Design the driving gear for a small electric motor that turns a drone's rotor. The shaft is 2 mm in diameter, with a straight knurl of 2.06 mm over its tips, from 1 to 6 mm below the shaft's end. The driven wheel is acetal, 56 teeth, module 0.8, 20 degrees, with a profile shift of -0.35; its teeth lie from 1.5 to 5.5 mm below the shaft's end, and the axes are 26.4 mm apart. The ratio is 5.6. The motor gives up to 21.5 mN m and turns at up to 15,700 rpm, dry and uncovered. With the gear fitted, the motor must pass through an opening 10.8 mm wide. Eight a year.

The ratio asks for 56/5.6 = 10 teeth. So few would be badly undercut, so the teeth are shifted out by +0.35, which also matches the wheel and keeps the centres at 26.4 mm. The tip diameter becomes 10.16 mm and passes the 10.8 mm opening.

At a pitch radius of 4 mm the tooth force is 21.5/4 = 5.4 N, which is light for brass. C360 runs dry against acetal, cuts cleanly, and is soft enough for the steel knurl to bite. Hardened steel would wear longer but would resist the knurl.

The bore is 2.00 mm, reamed in the same chucking as the blank is turned, so the teeth run true to it. The knurl sits 0.03 mm deep in its wall. A 0.3 mm chamfer at the entry starts it straight.

The length of 6 mm covers the whole knurl and overlaps the wheel's 4 mm face at both ends. The teeth are hobbed, 0.03 mm thin for backlash.

The model, in CadQuery:

```python
"""Pinion. Origin: the middle of the face toward the motor, where the shaft enters; the top, at z = 6, lies flush with the shaft's end."""

from math import acos, cos, degrees, pi, radians, sin, tan
import cadquery as cq

MODULE, PRESSURE_ANGLE, SHIFT = 0.8, 20, 0.35
PINION_TEETH = 10
PINION_THIN = 0.03
PINION_L = 6
PINION_BORE = 2


def polar(r, angle):
    return r * cos(radians(angle)), r * sin(radians(angle))


def tip_radius(teeth, shift):
    return MODULE * (teeth / 2 + 1 + shift)


def gear_outline(teeth, shift, thin):
    """Involute teeth; one of them points along +x."""
    alpha, pitch = radians(PRESSURE_ANGLE), MODULE * teeth / 2
    base, tip, root = pitch * cos(alpha), tip_radius(teeth, shift), pitch - MODULE * (1.25 - shift)
    start = max(base, root)

    def half(r):
        a = acos(min(base / r, 1))
        return degrees((MODULE * (pi / 2 + 2 * shift * tan(alpha)) - thin) / (2 * pitch) + tan(alpha) - alpha - tan(a) + a)

    flank, step = [start + (tip - start) * t for t in (0, 0.2, 0.45, 0.7, 1)], 360 / teeth
    outline = cq.Workplane("XY").moveTo(*polar(start, -half(start)))
    for k in range(teeth):
        a = k * step
        outline = (
            outline
            .spline([polar(r, a - half(r)) for r in flank[1:]], includeCurrent=True)
            .threePointArc(polar(tip, a), polar(tip, a + half(tip)))
            .spline([polar(r, a + half(r)) for r in flank[-2::-1]], includeCurrent=True)
            .threePointArc(polar(root, a + step / 2), polar(start, a + step - half(start)))
        )
    return outline.close()


pinion = (
    gear_outline(PINION_TEETH, SHIFT, PINION_THIN)
    .extrude(PINION_L)
    .faces(">Z").workplane()
    .hole(PINION_BORE)
    .faces("<Z").edges(cq.selectors.NearestToPointSelector((0, 0, 0)))
    .chamfer(0.3)
)

result = pinion
```
